- Holds the swivel bearings of a mower's rear caster. One for each mower, 100,000 a year.
- Datum: the swivel axis, where it meets the flat underside of the chassis; heights upward, mm.
- Chassis: a blind round recess, 42.5 deep, its wall narrowing by 1° a side from 29.1 across at the datum. A 5.1 round opens its mouth to 39. Four 3.5 screws at ±17, ±17.
- Bearings: two 608, 8 x 22 x 7, on a 7.94 stem that also slides 5 up and down.
- The stem's thrust shim pushes up at height 1.5. The underside of its upper pin sits at 33 and must land on a bearing after falling 5.
- The wheel touches the lawn 36 behind the axis; worst load 143 N.
- Wet grass and hose water from below.

The stem fixes both ends of the bearing pair: the lower bearing starts at 1.5 mm and the upper one ends at 28 mm. That puts their centres 19.5 mm apart, and the trailing wheel loads each with 143 × 36 / 19.5 = 264 N sideways.

A shoulder between the seats takes the thrust both ways, up from the wheel and down when the caster drops. Each bearing goes in from its own end, so each half of the injection mould forms one seat.

The seats are 23.2 mm wide, to take a springy tolerance ring round each 22 mm bearing. The ring takes up moulding scatter, so nothing is machined. The sleeve's wall is then 2.2 to 2.5 mm within the recess, which is why I use PA6-GF30. A 45 mm square flange, 3.4 mm thick, carries the four screws. The wheel's load bends the part at the outside corner where flange and sleeve meet, and glass-filled nylon cracks from sharp corners, so that corner has a 1.5 mm round. The rounded mouth of the recess leaves room for it.

The part in build123d (millimetres):

```python
"""Caster housing."""

import math
from build123d import *

SWIVEL_Y = -280
CASTER_BOLTS = [(17, SWIVEL_Y + 17), (17, SWIVEL_Y - 17)]
SEAT_R = 11.6  # for a tolerance ring round the 22 mm outer ring of a 608 or 6900 bearing
SWIVEL_SEATS = (1.5, 21)
SWIVEL_W = 7


def cut(*solids):
    add(list(solids), mode=Mode.SUBTRACT)


def both(places):
    """Each place and its mirror image."""
    return [(side * x, *rest) for x, *rest in places for side in (1, -1)]


def slope(degrees):
    return math.tan(math.radians(degrees))


def shrunk(points, by, closed=True):
    """A polygon with each side moved to its left."""
    out = []
    for k, p in enumerate(points):
        ways = [Vector(*points[(i + 1) % len(points)][:2]) - Vector(*points[i][:2]) for i in (k - 1, k) if closed or 0 <= i < len(points) - 1]
        a, b = (Vector(-w.Y, w.X).normalized() for w in (ways[0], ways[-1]))
        step = (a + b) * (by / (1 + a.dot(b)))
        out.append((p[0] + step.X, p[1] + step.Y, *p[2:]))
    return out


def outline(points, r=0, inset=0, z=0):
    """A polygon with round corners (one radius, or one for each), moved inward by inset."""
    radii = list(r) if isinstance(r, (list, tuple)) else [r] * len(points)
    if sum(a[0] * b[1] - a[1] * b[0] for a, b in zip(points, [*points[1:], points[0]])) < 0:
        points, radii = points[::-1], radii[::-1]
    corners, edges, ends = [Vector(x, y, z) for x, y in shrunk(points, inset)], [], []
    for k, p in enumerate(corners):
        a, b = (p - corners[k - 1]).normalized(), (corners[(k + 1) % len(corners)] - p).normalized()
        radius = radii[k] and max(radii[k] - math.copysign(1, a.cross(b).Z) * inset, 0.3)
        reach = radius * slope(a.get_angle(b) / 2)
        ends.append((p - a * reach, a, p + b * reach))
    for k, (start, way, end) in enumerate(ends):
        edges.append(Edge.make_line(ends[k - 1][2], start))
        if (end - start).length > 1e-6:
            edges.append(Edge.make_tangent_arc(start, way, end))
    return Wire(edges)


def prism(points, z0, z1, draft=0, r=0, inset=0, on=Plane.XY):
    """An outline drawn from z0 to z1, narrowing on the way by its draft."""
    first = outline(points, r, inset, z0)
    if not draft:
        return on.location * Solid.extrude(Face(first), (0, 0, z1 - z0))
    return on.location * Solid.make_loft([first, outline(points, r, inset + abs(z1 - z0) * slope(draft), z1)], ruled=True)


def box(x0, x1, y0, y1):
    return [(x0, y0), (x1, y0), (x1, y1), (x0, y1)]


def turned(points, r=0, at=(0, 0), angle=360):
    """An outline (radius, z) revolved about z."""
    return Pos(*at) * Solid.revolve(Plane.XZ * Face(outline(points, r)), angle, Axis.Z)


def post(at, d, z0, z1, draft=0, on=Plane.XY):
    """A boss or pin of diameter d at z0, narrowing toward z1 by its draft."""
    return on.location * turned([(0, z0), (d / 2, z0), (d / 2 - abs(z1 - z0) * slope(draft), z1), (0, z1)], at=at)


bolts = [(x, y - SWIVEL_Y) for x, y in both(CASTER_BOLTS)]
low, high = SWIVEL_SEATS
top = high + SWIVEL_W
with BuildPart() as housing:  # seats for two 608 bearings
    add([prism(box(-22.5, 22.5, -22.5, 22.5), 0, -3.4, 1, 5.5), post((0, 0), 28.2, 0, top, 0.6)])
    fillet(housing.edges().sort_by(SortBy.LENGTH)[-1], 1.5)  # the longest edge is the sleeve's root, where the wheel's load bends the part
    cut(turned([(0, -4), (SEAT_R + 0.5, -4), (SEAT_R, low), (SEAT_R, low + SWIVEL_W), (9.6, low + SWIVEL_W), (9.4, high), (SEAT_R, high), (SEAT_R, top - 0.5), (SEAT_R + 0.5, top + 0.1), (0, top + 0.1)]))
    cut(*(post(at, 3.9, -4, 1) for at in bolts))

result = housing.part
```
